The main chip of a network card turns 35 W into heat and is soldered to the board, 3,000 a year. A sprung heat sink presses on it with 76 N through a silicone pad 0.5 mm thick, which conducts 3 W/m K, needs 30 to 200 kPa and may cost no more than 8 K. Four 4.5 mm screws for the sink stand 31 mm to each side of the chip's centre and 33 mm to front and rear of it.

The pad decides the package. For 8 K it needs at least 35 × 0.0005 / (3 × 8) = 0.00073 m², a square of 27 mm. A bare die of 15 mm would cost 26 K, so I choose a package with a nickel-finished copper lid that spreads the heat.

The lid is 33 mm square. The drop falls to 5.4 K, and 76 N over 1,089 mm² gives 70 kPa, well inside the pad's range.

The substrate below is 37.5 mm square and 2.2 mm high, leaving a rim of 2.25 mm round the lid. The lid's top is 3.2 mm above the board, so the sink's underside touches nothing but the pad. The package ends 10 mm short of the screws at the sides, which leaves room for tracks to come out between them.

The model, in FreeCAD:

```python
"""Processor."""

import FreeCAD as App
import Part
from FreeCAD import Vector

CPU = dict(chip=(37.5, 3.2), pad=33)

side, height = CPU["chip"]
pad = Part.makeBox(CPU["pad"], CPU["pad"], height, Vector(-CPU["pad"] / 2, -CPU["pad"] / 2, 0))
chip = Part.makeBox(side, side, height - 1, Vector(-side / 2, -side / 2, 0)).fuse(pad).removeSplitter()

result = chip
Part.show(result)
```
